A 3.4 m cross shaft keeps both ends of a travelling bridge in step, and this part forms its end journal. One design serves both ends. Take the inner face of the rear end's bearing as datum. The shaft's tube, 50 mm outside and 40 mm H8 inside, stops 16 mm behind it. At the rear, a 30 × 62 × 20 mm bearing, a 12 mm spacer and a 30 mm locking assembly (32 to 71 mm) follow. At the front, counted outward from a point 16 mm beyond the tube's end, the same locking assembly lies at 6 to 45 mm and a 30 mm bearing insert at 54 to 92 mm. The shaft passes through a 60 mm bore. Torque reaches 396 N m at 13 rpm. Forty a year are required.

The bearings and locking assemblies all have 30 mm bores, so one plain journal, 95 mm long, suits both ends. It needs no keyway, because the locking assembly grips by friction. At 396 N m the shear is 16 × 396,000 / (π × 30³) = 75 MPa, which S355 carries.

An 80 mm long spigot fits the tube's bore closely and keeps the journal in line while it is welded. A 50 mm collar butts against the tube's end. Flush and square, the two would leave the weld no groove, so the collar's edge at the tube has a 4 mm × 45° chamfer. The weld fills it, and at 396 N m its shear is 16 × 396,000 × 50 / (π × (50⁴ − 42⁴)) = 32 MPa.

Towards the journal the collar tapers to 38 mm. That leaves a 4 mm shoulder for the bearing's inner ring without touching its outer parts. A sharp corner between journal and shoulder can't be ground and invites a crack, so it has a 0.6 mm radius, which stays clear of the bearing's 1 mm corner.

The stub is turned from bar. The journal is ground after welding, so any pull from the weld is removed. The program gives the finished 29.97 mm. Turned straight to that size, the journal would have nothing left to grind, so it is first turned to 30.5 mm.

The part in FreeCAD (millimetres):

```python
"""Shaft stub."""

import math
import FreeCAD as App
import Part
from FreeCAD import Vector

SLIP = 0.03
SHAFT_D = 50
SHAFT_WALL = 5
STUB_D = 30  # the journal is turned to 30.5, and ground to 29.97 after welding
STUB_LENGTH = 95
STUB_COLLAR = 16
STUB_SPIGOT = 80
STUB_SHOULDER = 38
STUB_GROOVE = 4  # chamfer for the weld to the tube
STUB_CORNER = 0.6  # radius between journal and shoulder, clear of the bearing's 1 mm corner
STUB_PILOT = SHAFT_D - 2 * SHAFT_WALL - 0.05  # in the tube's H8 bore
STUB = [(0, -STUB_COLLAR - STUB_SPIGOT), (STUB_PILOT / 2, -STUB_COLLAR - STUB_SPIGOT, 1), (STUB_PILOT / 2, -STUB_COLLAR), (SHAFT_D / 2, -STUB_COLLAR, STUB_GROOVE),
        (SHAFT_D / 2, (STUB_SHOULDER - SHAFT_D) / 2), (STUB_SHOULDER / 2, 0), ((STUB_D - SLIP) / 2, 0), ((STUB_D - SLIP) / 2, STUB_LENGTH, 1), (0, STUB_LENGTH)]


def outline(*points):
    """A closed outline through (x, z)."""
    corners = [Vector(x, 0, z) for x, z in points]
    return Part.Face(Part.makePolygon(corners + corners[:1]))


def chamfered(points):
    """A turned outline with each chamfered corner replaced by its two ends."""
    result = []
    for before, p, after in zip([points[-1], *points], points, [*points[1:], points[0]]):
        for other in (before, after) if len(p) > 2 else (p,):
            share = p[2] / math.dist(p[:2], other[:2]) if len(p) > 2 else 0
            result.append((p[0] + (other[0] - p[0]) * share, p[1] + (other[1] - p[1]) * share))
    return result


def turned(points):
    return outline(*chamfered(points)).revolve(Vector(0, 0, 0), Vector(0, 0, 1), 360)


part = turned(STUB)
corner = [e for e in part.Edges if isinstance(e.Curve, Part.Circle)
          and abs(e.Curve.Center.z) < 1e-4 and abs(e.Curve.Radius - (STUB_D - SLIP) / 2) < 1e-4]
part = part.makeFillet(STUB_CORNER, corner)

result = part
Part.show(result)
```
